At the front of a crawler track this wheel turns the chain round and keeps it in line, at up to 20 rpm, with a radial load of 320 kN when the drive stalls and 384 kN when a stone jams the chain. The chain's two rails are 102 mm apart inside and 216 mm over their outsides; the 82 mm axle stands still in two blocks 236 mm apart, and a cross piece lies 320 mm behind the axle's centre. On each side the wheel takes a pressed-in bush of 94 mm outside diameter and 68 mm length and, outside it, a metal face seal of 138 mm that needs 15.5 mm of depth, with oil between the two; mud and stones surround it, and 60 are needed a year.

A wheel with rim, web and hollow hub, 60 times a year, suits sand casting round a core. I choose 42CrMo4, which can be induction hardened where the rails run.

The tread is 560 mm across and 200 mm wide. A central ridge of 604 mm diameter guides the chain; it is about 90 mm wide at its root, 6 mm clear of each rail, and passes the cross piece by 18 mm. The 22 mm rim stands on a 26 mm web. At the 164 mm hub the web carries 384,000 / (164 × 26) = 90 MPa.

The hub is 234 mm long, which leaves 1 mm to each block. It is faced and bored from both sides: first the seal's housing, with a lip and a 10 degree ramp for its rubber ring, then the bush seat, which is ground. Between the seats a 112 mm chamber holds oil.

The model, in CadQuery:

```python
"""Idler."""

import math
import cadquery as cq

CLAMP_HOLE = 9
CLAMPS = 8
IDLER_CLAMP_R = 165
IDLER_R, IDLER_WIDTH, IDLER_RIM, RIDGE_R, RIDGE_WIDTH = 280, 200, 22, 302, 88
IDLER_WEB, IDLER_HUB_D, IDLER_HUB = 26, 164, 234
BEARING_SHAFT, BEARING_BUSH, BEARING_SEAL, BEARING_LENGTH, BEARING_ROOM = 82, 94, 138, 68, (112, 20)
FACE_SEAL_DEPTH = 15.5
SEAL_LIP = (0.5, 1.5)
SEAL_RAMP = (3.5, 12.5)
HOUSING_ANGLE = 10
OIL_GAP = 2


def both_ends(half):
    """A half section from the middle outward, with its mirror image before it."""
    return [(r, -z, *corner) for r, z, *corner in half[::-1] if z] + half


def mouth(d, z, way, chamfer=1):
    """The chamfered mouth of a bore that opens at z toward way."""
    return [(d / 2 + chamfer, z), (d / 2, z - way * chamfer)]


def housing_ramp(depth):
    return BEARING_SEAL / 2 - (depth - SEAL_RAMP[0]) * math.tan(math.radians(HOUSING_ANGLE))


def seal_housing():
    """Lead-in, retaining lip and ramp for a face seal's toric, as (radius, depth)."""
    lip = BEARING_SEAL / 2 - SEAL_LIP[0]
    return [
        *mouth(2 * lip, 0, -1),
        (lip, SEAL_LIP[1]),
        *((housing_ramp(z), z) for z in SEAL_RAMP),
        (housing_ramp(SEAL_RAMP[1]), FACE_SEAL_DEPTH),
    ]


def bush_seat(end):
    """Seal housing and bush seat in a hub whose face lies at z = end."""
    floor = end - FACE_SEAL_DEPTH
    shoulder = floor - BEARING_LENGTH - 2
    return [
        *((r, end - z) for r, z in seal_housing()),
        *mouth(BEARING_BUSH, floor, 1),
        (BEARING_BUSH / 2, shoulder),
        (BEARING_SHAFT / 2 + OIL_GAP, shoulder),
    ]


def oil_room():
    d, half = BEARING_ROOM
    return [(BEARING_SHAFT / 2 + OIL_GAP, half + 8), (d / 2, half)]


def outline(corners):
    """A sketch through corners (u, v) or, rounded, (u, v, radius)."""
    points = [c[:2] for c in corners]
    sketch = cq.Sketch().polygon(points + points[:1])
    for u, v, radius in (c for c in corners if len(c) == 3):
        sketch = sketch.reset().vertices(cq.selectors.NearestToPointSelector((u, v, 0))).fillet(radius)
    return sketch.reset()


def idler_section():
    """Ridge, tread, rim, web and hub, drafted from the middle plane."""
    inside, edge = IDLER_R - IDLER_RIM, IDLER_WIDTH / 2
    return [
        (RIDGE_R, 0),
        (RIDGE_R - 1, RIDGE_WIDTH / 2 - 3, 4),
        (IDLER_R + 0.1, RIDGE_WIDTH / 2 + 1, 3),
        (IDLER_R - 1, edge, 3),
        (inside, edge, 3),
        (inside - 10, IDLER_WEB / 2, 14),
        (IDLER_HUB_D / 2 + 4, IDLER_WEB / 2, 14),
        (IDLER_HUB_D / 2, IDLER_HUB / 2),
    ]


section = outline(both_ends(idler_section() + bush_seat(IDLER_HUB / 2) + oil_room()))

result = (
    cq.Workplane("XZ")
    .placeSketch(section)
    .revolve(360, (0, 0, 0), (0, 1, 0))
    .copyWorkplane(cq.Workplane("XY", origin=(0, 0, IDLER_HUB / 2)))
    .polarArray(IDLER_CLAMP_R, 0, 360, CLAMPS)
    .hole(CLAMP_HOLE)
)
```
